The arm holds a 100 mm wafer from above on three vacuum cups and tilts on a hollow pin. Coordinates in mm from the loader's shaft, z up from the wafer.

- Wafer centre: x 85, y 10.
- Cup studs: radius 42 about that centre, at 30°, 150° and 270°. Each has a foot 5.03 across and 0.8 long, its lower face at z 3.8, and takes vacuum from above.
- Pin: 4.02 across, along x at y 10, z 5, pressed in from x 19.5 to 27.4. Vacuum leaves both its sides at x 22.4. An M2.5 screw from above locks it at x 25.2.
- Sheet strips, 0.8 and 0.5 thick, are available to close ducts.
- The hub ends at x 17.5, and the pin's bush at x 19.
- Sweep within 160 of the shaft; stay below z 13.
- Survive 18 N downward at any cup.
- At most 25 g, conductive, 300 a year.

The knock and the 25 g limit pull against each other. 7075-T6 gives about 18 g; steel of the same shape would be 51 g. Milling from plate needs no mould at 300 a year.

Two arms, 5.5 wide and up to 4 thick, follow the rim 2.5 mm outside it. Only the 8 mm fingers cross the wafer, thinned to clear it by 3 mm. The long arm's load turns a corner at the inner finger's root, so both sides there have 2.5 mm radii. Stress is estimated at 380 MPa against a yield near 500, to be tested.

The pin's bore reaches z 7, above the arms' top at z 6, so a knuckle rises to z 9.5 around it and gives the lock screw its thread.

Two slanted drillings start through the bore's mouth and lead the vacuum to channels on top. Grooves 1 mm wide run on underneath, in rebates for the 0.8 mm strips. The studs' seats are cut in the fingers themselves, so the strips carry nothing.

CAD program (FreeCAD, mm):

```python
"""Cradle."""

import FreeCAD as App
import Part
from FreeCAD import Vector
from math import cos, hypot, radians, sin, sqrt, tan

WAFER_X, PIVOT_Y, PIVOT_Z = 85, 10, 5  # the pivot line runs through the wafer's centre
CUP_R = 42  # the lips stay inside the wafer's flat (47.3 from its centre), which the loader's aligner turns to the cradle's mouth
TIPS = LONG_TIP, INNER_TIP, SHORT_TIP = 30, 150, 270  # the fingers' angles about the wafer's centre
ARM_OUT, ARM_IN = 58, 52.5
LONG_TANGENT, SHORT_TANGENT = 125, 240  # where the arcs run out straight to the root bar
ARM_BOTTOM, ARM_TOP = 2, 6
FINGER_W, FINGER_BOTTOM = 8, 3
FINGER_SWEEP = 8  # degrees to each side of the inner finger over which the room inside the arms is thinned
ROOT_X, ROOT_SHORT_X, ROOT_LONG_X = 33, 18, 21  # the root bar's faces: to the wafer, and to the hub on each side
HEEL_Y, HEEL_X = -20.5, 29  # the short arm's corner, and where it joins the tangent
KNUCKLE_X, KNUCKLE_W, KNUCKLE_TOP, KNUCKLE_R = 19.5, 10, 9.5, 1
KNUCKLE_FACE, KNUCKLE_STEP = (16.5, 4.5), 2.5  # the y between which its face stands, and the slants to the root bar's faces
RAMP_L, RAMP_H = 22, 1  # hollow ramps that rise to the knuckle from both sides
NOTCH_W, NOTCH_X, NOTCH_R = 17, 26.5, 4
INSIDE_R, OUTSIDE_R, LONG_TIP_R = 1.5, 1, 2.5
ROOT_R = 2.5  # on both sides of the inner finger, where the long arm's moment turns the corner
RELIEF_FROM, RELIEF_TO, RELIEF_DEPTH = 58, 80, 1  # under the long arm
COVER_W, COVER_R, SEAT_RUN_OUT = 4, 1, 2
SHEET = 0.5  # the covers over the channels
LONG_COVER_L, SHORT_COVER_L = 20, 18
SHORT_SEAT_OPEN = 14  # beyond this the inner finger's root closes the short cover's seat
CHANNEL_X, CHANNEL_W, CHANNEL_END = 31, 1.5, 2  # the channels' place and width, and their ends from the covers' ends
CHANNEL_FLOOR, WELL_D, WELL_FLOOR, DROP_FLOOR = 4.6, 1.7, 3.1, 4.3
GROOVE_W, GROOVE_ROOF, FINGER_GROOVE_ROOF = 1, 4.8, 5.2  # in the fingers the groove rises to the rooms over the studs
GROOVE_SHIFT = 0.5  # the grooves start so far off the channels' ends, which keeps metal round the root's corners
REBATE_W, PAD_W, PAD_L, REBATE_R = 3.4, 6, 3, 1.5  # the rebates widen to pads round the studs
LID_T = 0.8
SLANT_D, SLANT_OFFSET, SLANT_END_Z = 1.5, 0.9, 4  # drilled through the mouth of the pin's bore
EDGE = 0.3  # edge breaks and lead-ins
BORE_D = 4
KNUCKLE_SCREW_X = 25.2
STUD_SEAT_D = 5
STUD_SEAT_L = 0.8
STUD_ROOM_D = 4.5
M25 = (2.5, 0.45, 3, 1.3, 1.2)
ARM_MID = (ARM_OUT + ARM_IN) / 2
SEAT_X, SEAT_Z = ROOT_X - COVER_W, ARM_TOP - SHEET
LID_TOP = FINGER_BOTTOM + LID_T
COVERS = ((-1, LONG_COVER_L), (1, SHORT_COVER_L))  # side of the pivot, and length
WELL_OFFSET = NOTCH_W / 2 + CHANNEL_END


def polar(r, angle):
    return Vector(r * cos(radians(angle)), r * sin(radians(angle)), 0)


def spot(r, angle, across=0):
    """A point r from the wafer's centre along a ray, and so far to the ray's left."""
    return Vector(WAFER_X, PIVOT_Y, 0) + polar(r, angle) + polar(across, angle + 90)


def on_line(r, angle, x):
    """The point at x on the straight line that passes r from the wafer's centre, square to that ray."""
    return Vector(x, PIVOT_Y + (r - (x - WAFER_X) * cos(radians(angle))) / sin(radians(angle)), 0)


def on_arc(r, angle, across):
    """Where a finger's side meets the arc of radius r."""
    return spot(sqrt(r ** 2 - across ** 2), angle, across)


def on_tangent(r, across):
    """Where a line along the inner finger meets the long arm's straight part."""
    turn = radians(INNER_TIP - LONG_TANGENT)
    return spot(r / cos(turn) + across * tan(turn), INNER_TIP, across)


def lines(*points):
    return [Part.LineSegment(a, b).toShape() for a, b in zip(points, points[1:])]


def arc(start, middle, end):
    return Part.Arc(start, middle, end).toShape()


def arm_arc(r, start, end):
    """The shorter arc about the wafer's centre between two points."""
    centre = spot(0, 0)
    way = (start + end) * 0.5 - centre
    way.normalize()
    return arc(start, centre + way * r, end)


def prism(edges, bottom, top):
    face = Part.Face(Part.Wire(edges))
    face.translate(Vector(0, 0, bottom))
    return face.extrude(Vector(0, 0, top - bottom))


def corners(solid, points):
    """The upright edges of a prism at those points."""
    return [e for e in solid.Edges
            if any(hypot(e.CenterOfMass.x - p.x, e.CenterOfMass.y - p.y) < 0.001 for p in points)]


def slot(start, end, width, bottom, top):
    """A round-ended prism from the one centre to the other."""
    along = end - start
    along.normalize()
    along = along * (width / 2)
    across = Vector(-along.y, along.x, 0)
    edges = lines(start - across, end - across)
    edges += [arc(end - across, end + along, end + across)]
    edges += lines(end + across, start + across)
    edges += [arc(start + across, start - along, start - across)]
    return prism(edges, bottom, top)


def slant(side):
    """Start and end of the drilling from the pin's bore to the channel on that side."""
    return Vector(KNUCKLE_X, PIVOT_Y - side * SLANT_OFFSET, PIVOT_Z), Vector(CHANNEL_X, PIVOT_Y + side * WELL_OFFSET, SLANT_END_Z)


def channel_ends(side, length):
    return (Vector(CHANNEL_X, PIVOT_Y + side * WELL_OFFSET, 0),
            Vector(CHANNEL_X, PIVOT_Y + side * (NOTCH_W / 2 + length - CHANNEL_END), 0))


def cradle_solid(bottom, top, fingers=True):
    """The cradle in plan: root bar, two arms and three fingers. Without the fingers it is the thicker frame."""
    w = FINGER_W / 2
    heel, long_corner = Vector(ROOT_SHORT_X, HEEL_Y, 0), on_line(ARM_OUT, LONG_TANGENT, ROOT_LONG_X)
    short_tip, long_tip = on_arc(ARM_OUT, SHORT_TIP, w), on_arc(ARM_OUT, LONG_TIP, -w)
    short_crook, long_crook = on_arc(ARM_IN, SHORT_TIP, -w), on_arc(ARM_IN, LONG_TIP, w)
    short_root, notch = on_line(ARM_IN, SHORT_TANGENT, ROOT_X), Vector(NOTCH_X, PIVOT_Y, 0)
    finger_root, finger_crook = on_line(w, INNER_TIP + 90, ROOT_X), on_tangent(ARM_IN, -w)
    short_out, long_out = spot(ARM_OUT, SHORT_TANGENT), spot(ARM_OUT, LONG_TANGENT)
    short_in, long_in = spot(ARM_IN, SHORT_TANGENT), spot(ARM_IN, LONG_TANGENT)
    face = [Vector(KNUCKLE_X, y, 0) for y in KNUCKLE_FACE]

    def cup(angle):
        return [arc(spot(CUP_R, angle, w), spot(CUP_R - w, angle), spot(CUP_R, angle, -w))]

    if fingers:
        short_end = lines(short_tip, spot(CUP_R, SHORT_TIP, w)) + cup(SHORT_TIP)
        short_end += lines(spot(CUP_R, SHORT_TIP, -w), short_crook) + [arm_arc(ARM_IN, short_crook, short_in)]
        long_end = [arm_arc(ARM_IN, long_in, long_crook)] + lines(long_crook, spot(CUP_R, LONG_TIP, w))
        long_end += cup(LONG_TIP) + lines(spot(CUP_R, LONG_TIP, -w), long_tip)
    else:
        short_stub, long_stub = on_arc(ARM_IN, SHORT_TIP, w), on_arc(ARM_IN, LONG_TIP, -w)
        short_end = lines(short_tip, short_stub) + [arm_arc(ARM_IN, short_stub, short_in)]
        long_end = [arm_arc(ARM_IN, long_in, long_stub)] + lines(long_stub, long_tip)

    edges = lines(long_out, long_corner, Vector(ROOT_LONG_X, KNUCKLE_FACE[0] + KNUCKLE_STEP, 0), *face,
                  Vector(ROOT_SHORT_X, KNUCKLE_FACE[1] - KNUCKLE_STEP, 0), heel,
                  on_line(ARM_OUT, SHORT_TANGENT, HEEL_X), short_out)
    edges += [arm_arc(ARM_OUT, short_out, short_tip)] + short_end
    edges += lines(short_in, short_root, Vector(ROOT_X, PIVOT_Y - NOTCH_W / 2, 0), notch,
                   Vector(ROOT_X, PIVOT_Y + NOTCH_W / 2, 0), finger_root, spot(CUP_R, INNER_TIP, w))
    edges += cup(INNER_TIP) + lines(spot(CUP_R, INNER_TIP, -w), finger_crook, long_in)
    edges += long_end + [arm_arc(ARM_OUT, long_tip, long_out)]

    solid = prism(edges, bottom, top)
    solid = solid.makeFillet(NOTCH_R, corners(solid, [notch]))
    solid = solid.makeFillet(OUTSIDE_R, corners(solid, [heel, long_corner, short_tip]))
    solid = solid.makeFillet(LONG_TIP_R, corners(solid, [long_tip]))
    solid = solid.makeFillet(INSIDE_R, corners(solid, [short_root]))
    solid = solid.makeFillet(ROOT_R, corners(solid, [finger_root, finger_crook]))
    if fingers:
        return solid.makeFillet(INSIDE_R, corners(solid, [short_crook, long_crook]))
    return solid.cut(finger_step(bottom - 1, top + 1))


def finger_step(bottom, top):
    """The room inside the arms, where the inner finger is thinned to clear the wafer's rim."""
    first, last = spot(ARM_IN, INNER_TIP - FINGER_SWEEP), spot(ARM_IN, INNER_TIP + FINGER_SWEEP)
    return prism([arm_arc(ARM_IN, first, last)] + lines(last, spot(0, 0), first), bottom, top)


def ramp_solid():
    """The knuckle and its two ramps, drawn as seen along the pivot: y to the right, z up."""
    feet = [Vector(PIVOT_Y + side * RAMP_L, ARM_TOP, 0) for side in (-1, 1)]
    heads = [Vector(PIVOT_Y + side * KNUCKLE_W / 2, ARM_TOP + RAMP_H, 0) for side in (-1, 1)]
    tops = [Vector(head.x, KNUCKLE_TOP, 0) for head in heads]
    # the ramps run out level at their feet
    run = RAMP_L - KNUCKLE_W / 2
    ramp_r = (run ** 2 + RAMP_H ** 2) / (2 * RAMP_H)
    rise = ramp_r - sqrt(ramp_r ** 2 - (run / 2) ** 2)
    middles = [Vector((foot.x + head.x) / 2, ARM_TOP + rise, 0) for foot, head in zip(feet, heads)]
    edges = lines(heads[0], tops[0], tops[1], heads[1])
    edges += [arc(heads[1], middles[1], feet[1])]
    edges += lines(feet[1], Vector(feet[1].x, PIVOT_Z, 0), Vector(feet[0].x, PIVOT_Z, 0), feet[0])
    edges += [arc(feet[0], middles[0], heads[0])]
    solid = prism(edges, ROOT_SHORT_X - 1, SEAT_X)
    solid = solid.makeFillet(KNUCKLE_R, corners(solid, heads + tops))
    return solid.rotated(Vector(0, 0, 0), Vector(1, 1, 1), 120)


def arm_band(corner, tangent, tip, width, bottom, top):
    """A round-ended band along an arm's middle line, from a corner on its straight part to its tip."""
    w = width / 2
    inner, outer = ARM_MID - w, ARM_MID + w
    across = polar(w, tangent)
    back = corner - spot(ARM_MID, tangent)
    back.normalize()
    beyond = w if tip > tangent else -w
    edges = lines(corner + across, spot(outer, tangent))
    edges += [arm_arc(outer, spot(outer, tangent), spot(outer, tip)),
              arc(spot(outer, tip), spot(ARM_MID, tip, beyond), spot(inner, tip)),
              arm_arc(inner, spot(inner, tip), spot(inner, tangent))]
    edges += lines(spot(inner, tangent), corner - across)
    edges += [arc(corner - across, corner + back * w, corner + across)]
    return prism(edges, bottom, top)


def groove_bands(long, width, bottom, top):
    """The bands along an arm's groove."""
    side, length = COVERS[1] if long else COVERS[0]
    start = channel_ends(side, length)[1] + Vector(-GROOVE_SHIFT, side * GROOVE_SHIFT, 0)
    if long:
        corner, tangent, tip = on_tangent(ARM_MID, 0), LONG_TANGENT, LONG_TIP
    else:
        corner, tangent, tip = on_line(ARM_MID, SHORT_TANGENT, start.x), SHORT_TANGENT, SHORT_TIP
    bands = [slot(start, corner, width, bottom, top),
             arm_band(corner, tangent, tip, width, bottom, top),
             slot(spot(ARM_MID, tip), spot(CUP_R, tip), width, bottom, top)]
    if long:
        bands.append(slot(corner, spot(CUP_R, INNER_TIP), width, bottom, top))
    return bands


def finger_slots(angles, width, bottom, top):
    """A round-ended patch in each of those fingers, from its cup outward."""
    return [slot(spot(CUP_R, angle), spot(CUP_R + PAD_L, angle), width, bottom, top) for angle in angles]


def rebate_solid(long):
    """An arm's rebate, with a pad in each finger and rounded corners."""
    angles = (LONG_TIP, INNER_TIP) if long else (SHORT_TIP,)
    bands = groove_bands(long, REBATE_W + 2 * REBATE_R, -1, 0)
    bands += finger_slots(angles, PAD_W + 2 * REBATE_R, -1, 0)
    wide = bands[0].multiFuse(bands[1:]).removeSplitter()
    outline = [f for f in wide.Faces if abs(f.CenterOfMass.z) < 0.001][0]
    return outline.makeOffset2D(-REBATE_R).extrude(Vector(0, 0, LID_TOP))


def relief_solid():
    first, last = spot(ARM_OUT + 5, RELIEF_FROM), spot(ARM_OUT + 5, RELIEF_TO)
    return prism(lines(spot(0, 0), first, last, spot(0, 0)), 0, ARM_BOTTOM + RELIEF_DEPTH)


def seat_open(side, length):
    """How far from the notch a cover's seat is open to the root bar's edge."""
    return SHORT_SEAT_OPEN if side > 0 else length


def seat_solid(side, length):
    near = PIVOT_Y + side * NOTCH_W / 2
    seats = []
    for width, run in ((COVER_W, length), (COVER_W + SEAT_RUN_OUT, seat_open(side, length))):
        box = Part.makeBox(width, run, SHEET, Vector(SEAT_X, min(near, near + side * run), SEAT_Z))
        seats.append(box.makeFillet(COVER_R, [e for e in box.Edges if e.BoundBox.ZLength > SHEET / 2]))
    return seats[0].fuse(seats[1]).removeSplitter()


# knuckle and ramps, trimmed to the plan
knuckle = ramp_solid().common(cradle_solid(0, KNUCKLE_TOP + 1))
# frame and fingers
frame = cradle_solid(ARM_BOTTOM, FINGER_BOTTOM, fingers=False)
cradle = cradle_solid(FINGER_BOTTOM, ARM_TOP).fuse(frame).removeSplitter()
cradle = cradle.fuse(knuckle).removeSplitter()
# relief under the long arm
cradle = cradle.cut(relief_solid())
# rebates for the lids, and the grooves above them
for long in (True, False):
    cradle = cradle.cut(rebate_solid(long))
    grooves = groove_bands(long, GROOVE_W, 0, GROOVE_ROOF)
    cradle = cradle.cut(grooves[0].multiFuse(grooves[1:]).removeSplitter())
for groove in finger_slots(TIPS, GROOVE_W, 0, FINGER_GROOVE_ROOF):
    cradle = cradle.cut(groove)
# the studs' seats and air rooms
for angle in TIPS:
    stud = spot(CUP_R, angle) + Vector(0, 0, LID_TOP)
    cradle = cradle.cut(Part.makeCylinder(STUD_SEAT_D / 2, STUD_SEAT_L, stud))
    cradle = cradle.cut(Part.makeCylinder(STUD_ROOM_D / 2, FINGER_GROOVE_ROOF - LID_TOP, stud))
cradle = cradle.removeSplitter()
for side, length in COVERS:
    well, far = channel_ends(side, length)
    # the cover's seat
    cradle = cradle.cut(seat_solid(side, length))
    # its channel, a well at the inner end, a drop to the arm's groove at the outer, and the slanted drilling from the pin's bore
    cradle = cradle.cut(slot(well, far, CHANNEL_W, CHANNEL_FLOOR, ARM_TOP))
    cradle = cradle.cut(Part.makeCylinder(WELL_D / 2, ARM_TOP, well + Vector(0, 0, WELL_FLOOR)))
    cradle = cradle.cut(Part.makeCylinder(WELL_D / 2, ARM_TOP, far + Vector(0, 0, DROP_FLOOR)))
    start, end = slant(side)
    cradle = cradle.cut(Part.makeCylinder(SLANT_D / 2, (end - start).Length, start, end - start))
# the pin's bore, H7, and the thread for the knuckle screw
mouth = Vector(KNUCKLE_X, PIVOT_Y, PIVOT_Z)
cradle = cradle.cut(Part.makeCylinder(BORE_D / 2, ROOT_X - KNUCKLE_X, mouth, Vector(1, 0, 0)))
cradle = cradle.cut(Part.makeCone(BORE_D / 2 + EDGE, BORE_D / 2, EDGE, mouth, Vector(1, 0, 0)))
cradle = cradle.cut(Part.makeCylinder(M25[0] / 2, KNUCKLE_TOP - PIVOT_Z, Vector(KNUCKLE_SCREW_X, PIVOT_Y, PIVOT_Z)))

result = cradle.removeSplitter()
Part.show(result)
```
